An open cabinet door must stop at 110°, before its edge levers against the post. Design the link that stops it; left and right doors should use the same one.

Take the door's pivot as datum, with the door closed. A round post on the door, 7.1 mm in diameter, stands 200 mm from the pivot along the door, with 6.5 mm of free height under its washer. A fixed pin on the sill, with a 6 mm shoulder 5 mm long, stands 235 mm along and 19 mm into the cabinet. When the door is shut, its latch must set the position, not this link.

The cabinet's middle, where the other door's link begins, is 544 mm from the pivot. Someone may push the open door's edge with 100 N, 542 mm from the pivot. Indoors, 240 a year.

A flat link turns on the door's post and slides along the sill pin in a slot; the slot's end is the stop. It is laser-cut from 4 mm S235 and zinc plated. The pin's 5 mm shoulder leaves it 1 mm of play, and being flat it fits either door.

Post and pin are 39.8 mm apart with the door shut and 367.3 mm apart at 110°. The slot stops the pin at the second figure. At the other end it runs 3 mm further than needed, so the latch decides where the door closes.

At 110° the link pulls 117 mm from the pivot, so 100 N at the edge becomes 100 × 542 / 117 = 463 N. The link is 16 mm wide and the slot 6.4 mm. The 7.4 mm eye leaves the least metal, 8.6 × 4 mm, and a stress of 13 MPa. The whole link is 383 mm long and stays on its own side of the cabinet.

CAD program (CadQuery, mm):

```python
"""Door stay. The end of its slot stops the door before the door's edge can lever on the post.
The origin is the middle of the eye, on the underside, not the door's pivot; x runs along the slot."""

import math

import cadquery as cq

THICK = 4
STANDOFF_D = {3: 4.2, 4: 7.1}
DOOR_SWING = 110
STAY_ARM = 200
STAY_PIN = (235, 19)
STAY_W = 16


def stay_line(swing):
    """From the stay's eye on the right door to its pin on the sill."""
    angle = math.radians(swing)
    return cq.Vector(-STAY_PIN[0] + STAY_ARM * math.cos(angle), STAY_PIN[1] + STAY_ARM * math.sin(angle), 0)


near, far, slot = stay_line(0).Length - 3, stay_line(DOOR_SWING).Length, 6.4
stay = (
    cq.Workplane("XY", origin=(far / 2, 0, 0))
    .rect(far + STAY_W, STAY_W)
    .extrude(THICK)
    .edges("|Z")
    .fillet(7)
    .faces(">Z")
    .workplane(origin=(0, 0, 0))
    .hole(STANDOFF_D[4] + 0.3)
    .faces(">Z")
    .workplane(origin=((near + far) / 2, 0, 0))
    .slot2D(far - near + 6, slot)
    .cutThruAll()
)

result = stay
```
